A small stepper drives a magnetic stirrer through a 2 mm round belt, and we need the pulley for its shaft.

Measure heights from the motor's mounting face. The shaft is 5 mm thick and 20 mm long, with a flat 2 mm from its axis over the last 15 mm. The belt runs at 12 mm height to a ring of 48 mm pitch diameter, 50 mm away. That ring turns at 600 rpm and takes 0.03 N m; the motor should run at 1200 rpm.

Screw heads round the motor reach 6.5 mm height. Above 15.5 mm a duct comes within 13.5 mm of the shaft's axis, on the ring's side, and a floor closes the space at 22.5 mm. A key can reach the shaft only from the side away from the ring. It runs dry at room temperature. Make 200 a year.

The speed ratio fixes the size: 1200 to 600 rpm from a 48 mm ring needs a pitch diameter of 24 mm. The load is small, 0.015 N m at this shaft, or 1.25 N in the belt. Aluminium turned from bar is enough.

The groove is 2.5 mm wide with a 22 mm root, so the 2 mm cord's centre runs on the 24 mm circle. The 25 mm rim keeps it in. The pulley starts at 9 mm height, 2.5 mm above the screw heads, and the rim ends at 15 mm, just under the duct.

Above the rim a slimmer hub of 14 mm rises to 20.5 mm, beside the duct and below the floor. It carries an M3 set screw at 17.5 mm height, clear of the belt and square on the shaft's flat. The bore is reamed to 5.02 mm, so the pulley slides on and runs true.

CAD program (CadQuery, mm):

```python
"""Stir pulley.

The shaft's axis is z, and +x points away from the ring. The motor's mounting face lies at z = 72, so heights here are 72 more than those measured from it.
"""

import cadquery as cq

STIR_BEARING_Z, STIR_BELT_Z, STIR_TOP = 81, 84, 93
STIR_PULLEY_D = 24
STIR_CORD = 2
STIR_SET_SCREW_Z = 89.5


def turned(points):
    """Revolves a half section of (radius, height) about z."""
    return cq.Workplane("XZ").polyline(points).close().revolve(360, (0, 0), (0, 1))


def belt_groove(pitch_d):
    """A rim with the round belt's groove, on the way up."""
    root, rim = (pitch_d - STIR_CORD) / 2, pitch_d / 2 + 0.5
    return [(rim, STIR_BEARING_Z), (rim, STIR_BELT_Z - 1.25), (root, STIR_BELT_Z - 1.25), (root, STIR_BELT_Z + 1.25), (rim, STIR_BELT_Z + 1.25)]


rim = belt_groove(STIR_PULLEY_D)
pulley = turned([(2.51, STIR_BEARING_Z), *rim, (rim[0][0], STIR_BELT_Z + 3), (7, STIR_BELT_Z + 3), (7, STIR_TOP - 0.5), (2.51, STIR_TOP - 0.5)])
set_screw = cq.Workplane("YZ", origin=(0, 0, STIR_SET_SCREW_Z)).circle(3 / 2).extrude(8)

result = pulley.cut(set_screw)
```
